Under the bed of a desktop mill, two upright cross plates carry the gantry. A nut plate between them takes the leadscrew's thrust. Your part is the web that passes this thrust from the nut plate into the cross plates. There is one web at each end of the nut plate.

From the middle between the cross plates, at the screw's height: their inner faces are at x = -22 and +22, and they are 6 thick. The nut plate is also 6 thick, with its middle plane at x = 11. It stands square to the web. A flat brace lies below, its upper face 19 under the screw. Above there are 32 free. The neighbours can be slotted to suit you.

A stalled motor puts 330 N on the nut plate, in either direction, so each web sees 165 N. Yearly need: 100.

Thrust of 165 N in both directions suggests joints that lock by shape, with glue only to close them. The web is a laser-cut piece of 6 mm MDF, 44 mm long, which just fills the gap between the cross plates.

A tab 19.9 mm high and 6 mm long at each end goes through a cross plate. The shoulders above and below it push on the plate's face: 165 N on 17.9 x 6 mm is 1.5 MPa.

A slot of 6.1 x 20.1 mm at x = 11 takes a tab of the nut plate, which bears on it with about 1.4 MPa.

The web is 38 mm high, so its lower edge stands on the brace and can be glued there. It is the same above and below the screw's level, so it fits either way up at both ends of the nut plate.

The model, in build123d:

```python
"""Nut web, drawn lying flat: x as in the brief, y upward from the screw's height, thickness along z."""

from build123d import *

T = 6                       # MDF; set it to the measured sheet before cutting
PLAY = 0.1                  # each finger has this much room on either side in its notch
FOOT_W = 56
FOOT_H = 50
WEB_H = FOOT_H - 2 * T
WEB_TAB = 20
NUT_PLATE_X = 11


def notch_column(spans, *places, depth=T):
    """Cutters for notches that lie one above the other along the sketch's y."""
    return [Pos(u, v) * Face.make_rect(depth, width + PLAY) for v, width in spans for u in places]


with BuildPart() as web:
    with BuildSketch():
        Rectangle(FOOT_W - 2 * T, WEB_H)
        Rectangle(FOOT_W, WEB_TAB - PLAY)
        add(notch_column([(0, WEB_TAB)], NUT_PLATE_X, depth=T + PLAY), mode=Mode.SUBTRACT)
    extrude(amount=T)

result = web.part
```
